This lid closes the spinning hub of a flying toy. Heights are from the ball's mid-plane, angles anticlockwise from the light strip.

- Hub: 31 mm rim at 22; bosses 13.1 mm out at 75°, 168° and 315°, with 2.45 mm recesses 0.85 deep and 1.4 mm screws reaching 24.9.
- Board: top at 35.6, held down beside 0.7 mm keys 13.1 mm out at 0°, 118° and 270°.
- Strip: 0.25 mm thick, on the board at 0°, leaving over a hub tongue 4.1 mm wide and 35.3 high. The lid goes on after it.
- Socket: 7.5 x 2.45 mm, 8.7 out at 285°, top 40.6.
- Button: 2.4 mm, 8.7 out at 105°, top 41.6.
- Lamp: 9.5 out at 50°. Infrared lens: 4 mm, at 232°, height 30.6.
- Shaft: 1.5 mm, pressed into the hub. Its end is at 44.4, and its bore in the cage round the hub ends at 44.9. A bush face at 40.6, fixed in the cage, takes lift and, together with that bore's end, a 25 N plug pull, with 0.35 mm play.
- The motor needs air.
- 300,000 yearly.

The lid must drop over a strip that is already soldered. So the strip's slot runs down to the rim, 4.3 mm wide, and the hub's tongue closes it. That also saves a slide in the mould. The infrared window, 4.2 x 4.6 mm, faces sideways and needs the only one.

I mould it in polypropylene with a 0.8 mm wall. Three posts end in tapered spigots that centre them in the hub's bosses, and the screws form their own thread.

The 25 N pull arrives through the board. A pair of ribs astride each key meets it; the pair at 0° stops 0.25 mm higher, to clamp the strip as well. From the roof a collar round the shaft, up to 40.25, passes the lift and the first of the pull to the bush and leaves the 0.35 mm of play. The roof, 0.75 mm thick there, could not bear all 25 N: as a plate held 13 mm out it would bow 0.9 mm at some 60 MPa, twice polypropylene's yield. But once it has bowed 0.15 mm, at about 4 N, the shaft's end meets the end of its bore in the cage, and most of the pull goes that way, through the lid's screws and the hub.

The socket's opening, 8.1 x 3.05 mm, gives 0.3 mm all round. Six notches in the rim let air through.

The part in CadQuery (millimetres):

```python
"""Cap."""

import math
import cadquery as cq

SPIGOT_H = 0.8
UPPER_SOCKET_Z = 43.2
PILOT_D = 1.1
PILOT_DEPTH = 4.6
RUN_D = 1.65
LEAD_IN = 0.3
CAGE_PLAY = 0.35
BUSH_H = 2.6
WALL = 0.8
DRAFT = 0.75
HUB_R = 15.5
HUB_TOP = 22
VENTS = 6
CAP_SCREWS, CAP_SCREW_R = (75, 168, 315), 13.1  # uneven, so that cap and board fit one way only
THRUST_D = 3.5
RIB_T = 0.7
PILLARS = (0, 118, 270)
TONGUE_W = 4.1
TONGUE_PLAY = 0.1
CAP_TOP, CAP_ROOF, CAP_STEP_Z, CAP_STEP, CAP_EDGE = 40, 0.9, 34, 0.25, 1.1
CAP_DISH_R, CAP_DISH = 13.2, 0.15
FIRST_NOTCH, NOTCH_W, NOTCH_H, CAP_POST_D = 19, 3.3, 5.7, 2.8
LUGS, LUG_W, LUG_TOP = 5, 1, 38.2
SLOT_TOP, CLAMP_R, CLAMP_PITCH = 36.3, 11.9, 2.3
EYE_ANGLE, EYE_W, EYE_H, EYE_Z = 232, 4.2, 4.6, 30.6
BOARD_T = 0.8
BOARD_Z = 34.8
USB_ANGLE, USB_R, USB_H = 285, 8.7, 5
USB_MOUTH = (6.9, 1.85)
USB_SHELL_T = 0.3
BUTTON_ANGLE = 105
BUTTON_R = 8.7
PLUNGER_D = 2.4
BUTTON_RIM_D = 5
LAMP_ANGLE, LAMP_R, LAMP_HOLE_D = 50, 9.5, 1.2
STRIP_T = 0.25
LEAN = math.tan(math.radians(DRAFT))
BOARD_TOP = BOARD_Z + BOARD_T


def polar(radius, angle):
    return radius * math.cos(math.radians(angle)), radius * math.sin(math.radians(angle))


def at(radius, angle, z=0):
    """A place round the shaft, with its x axis pointing outward."""
    return cq.Location((*polar(radius, angle), z), (0, 0, 1), angle)


def placed(body, *places):
    """Copies of a body, one at each place."""
    return cq.Workplane(obj=cq.Compound.makeCompound([body.val().moved(place) for place in places]))


def pin(d, z_tip, z_root, draft=DRAFT):
    """A round post or cored hole, d across at its tip, that widens toward its root."""
    root = d + 2 * abs(z_root - z_tip) * math.tan(math.radians(draft))
    return turned((0, z_tip), (d / 2, z_tip), (root / 2, z_root), (0, z_root))


def rib(length, width, z_tip, z_root, draft=DRAFT):
    """A rib or cored slot along x, length by width at its tip, that widens toward its root."""
    grow = 2 * abs(z_root - z_tip) * math.tan(math.radians(draft))
    return (
        cq.Workplane("XY", origin=(0, 0, z_tip))
        .rect(length, width)
        .workplane(offset=z_root - z_tip)
        .rect(length + grow, width + grow)
        .loft(ruled=True)
    )


def turned(*outline):
    """A body of revolution about z from its (radius, height) corners."""
    return cq.Workplane("XZ").polyline(outline).close().revolve(360, (0, 0, 0), (0, 1, 0))


def lead_in(d, z, way, size=LEAD_IN):
    """The chamfer at the mouth z of a bore that runs up (way 1) or down (way -1)."""
    return turned((0, z), (d / 2 + size, z), (d / 2 - size, z + 2 * way * size), (0, z + 2 * way * size))


def usb_outline(grow):
    """The micro-USB B mouth, grown all round; its long side lies along y."""
    w, h = USB_MOUTH[0] / 2 + grow, USB_MOUTH[1] / 2 + grow
    cut = 0.75 + 0.4 * grow
    return (
        cq.Sketch()
        .polygon([(-h, -w), (h - cut, -w), (h, cut - w), (h, w - cut), (h - cut, w), (-h, w), (-h, -w)])
        .vertices()
        .fillet(0.3 + max(grow, 0) / 2)
        .reset()
    )


def cap_notch():
    """A round-headed vent in the cap's rim."""
    foot, crown = NOTCH_W / 2 + 0.1, HUB_TOP + NOTCH_H - NOTCH_W / 2
    return (
        cq.Workplane("YZ", origin=(HUB_R - WALL - 0.35, 0, 0))
        .moveTo(-NOTCH_W / 2, crown)
        .lineTo(-foot, HUB_TOP - 1)
        .lineTo(foot, HUB_TOP - 1)
        .lineTo(NOTCH_W / 2, crown)
        .threePointArc((0, HUB_TOP + NOTCH_H), (-NOTCH_W / 2, crown))
        .close()
        .extrude(1.6)
    )


def strip_slot():
    """Open to the rim, so that the cap comes straight down over the strip; the hub's tongue closes it."""
    return rib(2.2, TONGUE_W + 2 * TONGUE_PLAY, SLOT_TOP, HUB_TOP - 1).translate((HUB_R - 0.5, 0, 0))


def eye():
    """The window in front of the infrared receiver."""
    return (
        cq.Workplane("XY", origin=(HUB_R - WALL - 0.6, 0, EYE_Z))
        .box(2, EYE_W, EYE_H, centered=(False, True, True))
        .edges("|X")
        .fillet(0.5)
    )


def outer(z):
    return HUB_R - LEAN * (z - HUB_TOP)


ceiling, dish_z = CAP_TOP - CAP_ROOF, CAP_TOP - CAP_DISH
screws = [at(CAP_SCREW_R, a) for a in CAP_SCREWS]

# Screw posts
fittings = placed(pin(CAP_POST_D, HUB_TOP, ceiling + 0.3), *screws).union(
    placed(rib(2, WALL, HUB_TOP, ceiling + 0.3).translate((1.4, 0, 0)), *screws)
)
# A pair of ribs astride each key holds the board down; the first pair clamps the strip as well
for a in PILLARS:
    clamp = rib(4, RIB_T, BOARD_TOP if a else BOARD_TOP + STRIP_T, ceiling + 0.3)
    for y in (-CLAMP_PITCH / 2, CLAMP_PITCH / 2):
        fittings = fittings.union(placed(clamp.translate((0, y, 0)), at(CLAMP_R + 2, a)))
fittings = fittings.intersect(pin(2 * (HUB_R - WALL), CAP_TOP, HUB_TOP))

lugs = placed(
    rib(1, LUG_W, LUG_TOP, CAP_STEP_Z - 0.2, draft=1),
    *[at(HUB_R - 0.2, i * 360 / LUGS) for i in range(LUGS)],
).intersect(pin(2 * outer(CAP_TOP) - 0.04, CAP_TOP, HUB_TOP).rotate((0, 0, 0), (0, 0, 1), 180))

top_r = outer(CAP_TOP) - CAP_STEP
section = (
    cq.Sketch()
    .polygon([
        (HUB_R - WALL, HUB_TOP), (HUB_R, HUB_TOP), (outer(CAP_STEP_Z), CAP_STEP_Z), (outer(CAP_STEP_Z) - CAP_STEP, CAP_STEP_Z),
        (top_r, CAP_TOP), (CAP_DISH_R + CAP_DISH, CAP_TOP), (CAP_DISH_R, dish_z), (0, dish_z), (0, ceiling),
        (top_r - WALL + 0.05, ceiling), (HUB_R - WALL, HUB_TOP),
    ])
    .vertices(cq.selectors.NearestToPointSelector((top_r, CAP_TOP, 0)))
    .fillet(CAP_EDGE)
    .reset()
    .vertices(cq.selectors.NearestToPointSelector((top_r - WALL + 0.05, ceiling, 0)))
    .fillet(CAP_EDGE - WALL + 0.1)
    .reset()
)
part = (
    cq.Workplane("XZ")
    .placeSketch(section)
    .revolve(360, (0, 0, 0), (0, 1, 0))
    .union(lugs)
    .cut(strip_slot())
    .union(fittings)
)

# Collar round the shaft: it lifts the cage by the upper bush
part = (
    part.union(pin(THRUST_D, UPPER_SOCKET_Z - BUSH_H - CAGE_PLAY, dish_z, draft=20))
    .union(pin(THRUST_D, ceiling - 1, ceiling, draft=3))
    .cut(pin(RUN_D - 0.1, CAP_TOP + 1, ceiling - 1, draft=0))
    .cut(lead_in(RUN_D, ceiling - 1, 1))
)

# Raised rim and opening for the micro-USB B socket
usb_rim = (
    cq.Workplane("XY")
    .placeSketch(usb_outline(USB_SHELL_T + 1.05).moved(at(USB_R, USB_ANGLE, dish_z)))
    .extrude(BOARD_TOP + USB_H - dish_z)
)
usb_opening = (
    cq.Workplane("XY")
    .placeSketch(usb_outline(USB_SHELL_T + 0.3).moved(at(USB_R, USB_ANGLE, ceiling)))
    .extrude(2)
)
part = part.union(usb_rim).cut(usb_opening)

button = at(BUTTON_R, BUTTON_ANGLE)
part = (
    part.union(placed(pin(BUTTON_RIM_D, CAP_TOP + 0.2, dish_z, draft=20), button))
    .cut(placed(pin(PLUNGER_D + 0.6, CAP_TOP + 0.2, ceiling, draft=15), button))
    .cut(placed(pin(LAMP_HOLE_D, ceiling, CAP_TOP, draft=3), at(LAMP_R, LAMP_ANGLE)))
    .cut(placed(pin(PILOT_D - 0.05, HUB_TOP - SPIGOT_H + PILOT_DEPTH, HUB_TOP - SPIGOT_H), *screws))
    .cut(placed(cap_notch(), *[at(0, FIRST_NOTCH + i * 360 / VENTS) for i in range(VENTS)]))
    .cut(placed(eye(), at(0, EYE_ANGLE)))
)

result = part
```
